- A contrasting grey accent round the tail of a small toy drone, one per craft, 200,000 a year.
- Datum: body centre line x = 0, y toward the tail, z from the ground.
- It lies in a U-shaped rebate with its floor at z 24.6. Outer edge on each side: (13.3, 2), (16.6, 13), (15.3, 30.7), (12.3, 32.9). Inner edge: (10.7, 14.5), (12.6, 18), (10.4, 29.6). The rebate is open outward, and 0.1 mm larger along its other edges.
- A battery latch moves in a recess 10 mm wide behind y 31.5; stay out of it.
- Holes of 1.85 mm go through the floor, 0.9 mm thick, at (±14.1, 17.5) and (±12.7, 28.7).
- The deck beside it is an arch of radius 320 mm, highest at z 27.2 over y 3. Forward of y 9 its edge is bevelled down beside the rebate, to about z 25 at y 2.
- No load but handling; it is never removed.

Colour is the whole job here, so a separate grey ABS moulding is simpler than painting part of a black shell. Its flat underside is the parting plane and lies directly on the rebate's floor.

Four 1.6 mm pegs with tapered tips drop into the 1.85 mm holes. They reach 1.3 mm down, 0.4 mm past the floor, and are cemented, since the piece never comes off. The clearance lets all four enter together.

The top follows the deck's arch but stands 0.25 mm proud of it, so the joint reads as a deliberate edge rather than a poor flush fit. From there it slopes down to an outer edge about 0.9 mm thick. Forward of about y 11 the slope takes the horns' whole width, so they drop below the arch as the deck's bevelled edge does, to about 0.9 mm thick at their points. The two horns run forward to points at y 2. Between x ±5 the rear bar stops at y 31.5 and leaves the latch free.

The model, in CadQuery:

```python
"""Tail trim."""

import cadquery as cq

PEG = 1.6
BODY = [(11, -35.5), (15.7, -29.5), (16.2, -8.5), (14, -2.5), (14, 4), (16.6, 13), (15.3, 30.7), (12.3, 32.9)]
TAIL = BODY[-1][1]
DECK_TOP, DECK_R, CROWN_Y = 27.2, 320, 3       # the deck is arched from nose to tail
SHOULDER = 24.6                                # the rebate's floor, seat of the trim
LATCH_BAY_W, LATCH_BAY_Y = 10, 31.5
TRIM = [(13.3, 2), *BODY[-3:], (LATCH_BAY_W / 2, TAIL), (LATCH_BAY_W / 2, LATCH_BAY_Y)]
TRIM_INSIDE = [(10.4, 29.6), (12.6, 18), (10.7, 14.5)]
TRIM_EDGE, TRIM_SLOPE = 25.3, 0.36
TRIM_PEGS = [(14.1, 17.5), (12.7, 28.7)]


def both_sides(half):
    """The whole outline, anticlockwise, from its left half."""
    return [*half, *[(-x, y) for x, y in reversed(half)]]


def pairs(points):
    return [(side * x, y) for x, y in points for side in (1, -1)]


def set_in(points, by):
    """An anticlockwise polygon with every side moved inward."""
    corners = [cq.Vector(*p) for p in points]
    normals = [cq.Vector(0, 0, 1).cross((b - a).normalized()) for a, b in zip(corners, corners[1:] + corners[:1])]
    return [p + (m + n) * (by / (1 + m.dot(n))) for p, m, n in zip(corners, normals[-1:] + normals[:-1], normals)]


def prism(points, *levels):
    """A drafted prism on a polygon. Each level is a height, and how far the sides stand in there."""
    wires = [
        cq.Wire.makePolygon([p + cq.Vector(0, 0, z) for p in set_in(points, by)], close=True)
        for z, by in levels
    ]
    return cq.Workplane(obj=cq.Solid.makeLoft(wires, True))


def turned(*profile):
    """A solid of revolution about z, through (radius, height) points."""
    return cq.Workplane("XZ").polyline(profile).close().revolve(360, (0, 0), (0, 1))


def under_deck(lift=0.0):
    """All that lies under the arched deck."""
    return (
        cq.Workplane("YZ")
        .center(CROWN_Y, DECK_TOP - DECK_R)
        .circle(DECK_R + lift)
        .extrude(45, both=True)
    )


def peg(tip, root):
    """A peg with a lead-in, hanging from root down to tip."""
    return turned((0, tip), (PEG / 2 - 0.25, tip), (PEG / 2, tip + 0.3), (PEG / 2, root), (0, root))


def make_trim():
    trim = (
        prism(both_sides(TRIM_INSIDE + TRIM), (SHOULDER, 0), (28, 0.1))
        .intersect(prism(
            both_sides([(11.6, -4), *TRIM[1:4]]),
            (SHOULDER - 0.2, (SHOULDER - 0.2 - TRIM_EDGE) / TRIM_SLOPE),
            (27.4, 2 / TRIM_SLOPE - 1),
        ))
        .intersect(under_deck(0.25))
    )
    for x, y in pairs(TRIM_PEGS):
        trim = trim.union(peg(SHOULDER - 1.3, SHOULDER + 0.3).translate((x, y, 0)))
    return trim


result = make_trim()
```
